Toothed ring of a worm gearbox with a ratio of 80 : 1, at 17.5 rpm.

1. The worm is nitrided steel, polished, with its axis 62 mm from the ring's and at right angles: one right-hand start, lead 3.93, tip 26, pitch diameter 23.9, pressure angle 14.5 degrees. Its thread is 1.64 thick at the pitch line.
2. Backlash 0.05 to 0.25 mm.
3. The ring is shrunk on an iron hub, seat 70.1 mm across and 18 long, with a key 10 wide standing 3 mm out of it.
4. It must pass through a 110 mm opening.
5. 170 N m, both ways, for 6,000 hours in oil at up to 90 C.
6. We make 6,000 a year. Teeth are cut on five-axis mills now; hobbing would be bought outside later.

Sliding against hard steel calls for tin bronze. I take spun-cast CuSn12 tube, which is dense and wastes little, in its nickel grade because I expect the tooth roots to work close to their limit.

The ring is 104 mm outside, 18 wide and bored 70, with a keyway 3.3 mm deep slotted right through. Even over the keyway about 10 mm of metal lies under the roots, far more than the 2.8 mm tooth depth.

Straight helical teeth would touch the worm at a point. These are throated and wrap it, so they bear along lines. Their flanks fit a worm 0.5 mm larger in radius, swung by 0.25 degrees, which keeps contact off the edges. That is also the form an oversize hob leaves, so the work can move to a hobber.

The bronze is weaker than the steel, so its teeth are 0.2 mm thicker than half the pitch; backlash comes to about 0.12 mm. The roots are round, so that a 1.3 mm ball cutter reaches them.

The model, in build123d:

```python
"""Wheel rim. A throated wheel whose flanks wrap the worm and bear along lines. It is shrunk and keyed on the hub, not cast on."""

from math import atan2, cos, hypot, pi, radians, sin, sqrt, tan
from build123d import *

CENTRES = 62  # worm axis over output axis
MODULE, TEETH, PRESSURE, HELIX = 1.25, 80, 14.5, 3  # at 14.5 degrees two or three teeth always share the load
THICKER = 0.2  # the bronze teeth over the standard; the steel thread is thinner by this and 0.12 of backlash
LEAD = pi * MODULE / cos(radians(HELIX))
WHEEL_R = TEETH * LEAD / (2 * pi)
WORM_D = 26
CROWN = 0.5  # the flanks wrap a worm this much larger in radius, which keeps the contact off the edges
SWIVEL = 0.25  # degrees that this larger worm is swung: either way round, the teeth open to the oil where the thread enters
ROOT_ROOM = 0.45
RIM_D = 104
RIM_W = 18
RIM_BORE = 70
THROAT_R = CENTRES - WHEEL_R - MODULE
RIM_KEY = (10, 8, 22)
KEY = (8, 3.3)


def turned(*profile):
    """A solid of revolution about z from its (radius, z) corners; a third size rounds a corner."""
    with BuildPart() as body:
        with BuildSketch(Plane.XZ) as section:
            with BuildLine():
                Polyline(*[corner[:2] for corner in profile], close=True)
            make_face()
            for r, z, radius in [corner for corner in profile if len(corner) == 3]:
                fillet(section.vertices().sort_by_distance((r, z))[0], radius)
        revolve(axis=Axis.Z)
    return body.part


def patch(x0, x1, y0, y1, corner=0):
    """A rectangle between these bounds."""
    with BuildSketch() as outline:
        with Locations(((x0 + x1) / 2, (y0 + y1) / 2)):
            Rectangle(abs(x1 - x0), abs(y1 - y0))
        if corner:
            fillet(outline.vertices(), corner)
    return outline.sketch


def keyway(bore, key, start, stop, corner=0):
    """A hub keyway on +x; key is its width and depth."""
    with BuildPart() as slot:
        with BuildSketch(Plane.XY.offset(start)):
            add(patch(0, bore / 2 + key[1], -key[0] / 2, key[0] / 2, corner))
        extrude(amount=stop - start)
    return slot.part


def tooth_gap(z):
    """The gap about +x that the worm's thread sweeps out at height z, as it rolls with the wheel."""
    axis, pitch, tip = CENTRES + CROWN, CENTRES - WHEEL_R + CROWN, WORM_D / 2 + CROWN
    foot, root = (axis - sqrt(r**2 - z**2) for r in (tip + 0.05, tip + ROOT_ROOM))

    def twist(x):
        return LEAD * atan2(z, axis - x) / (2 * pi) + z * tan(radians(SWIVEL))

    def flank(r, way):
        angles = []
        for x in (foot + (r - foot) * k / 40 for k in range(41)):
            thread = (LEAD / 2 - THICKER) / 2 + (pitch - hypot(axis - x, z)) * tan(radians(PRESSURE)) + way * twist(x)
            y = sqrt(max(r**2 - x**2, 0))
            angles.append(thread / WHEEL_R + abs(atan2(y, x) - y / WHEEL_R))
        return r * cos(max(angles)), way * r * sin(max(angles))

    depth, shares = max(RIM_D / 2 + 0.1 - foot, 0.8), [0.03, 0.3, 0.65, 1]
    left, right = ([flank(foot + share * depth, way) for share in shares] for way in (-1, 1))
    with BuildSketch() as gap:
        with BuildLine():
            for points in (left, right):
                add(Edge.make_spline([Vector(p) for p in points], parameters=shares))
            ThreePointArc(left[0], (root, twist(foot)), right[0])
            Line(left[-1], right[-1])
        make_face()
    return gap.sketch


r, half, bore = RIM_D / 2, RIM_W / 2, RIM_BORE / 2
with BuildPart() as gap:
    for z in ((half + 0.5) * k / 3 for k in range(-3, 4)):
        with BuildSketch(Plane.XY.offset(z)):
            add(tooth_gap(z))
    loft()
with BuildPart() as rim:
    add(turned((bore, 1 - half), (bore + 1, -half), (r, -half), (r, half), (bore + 1, half), (bore, half - 1)))
    Torus(CENTRES, THROAT_R, mode=Mode.SUBTRACT)
    add(keyway(RIM_BORE, (RIM_KEY[0], KEY[1]), -half, half), mode=Mode.SUBTRACT)
    with PolarLocations(0, TEETH, 180 / TEETH):
        add(gap.part, mode=Mode.SUBTRACT)

result = rim.part
```
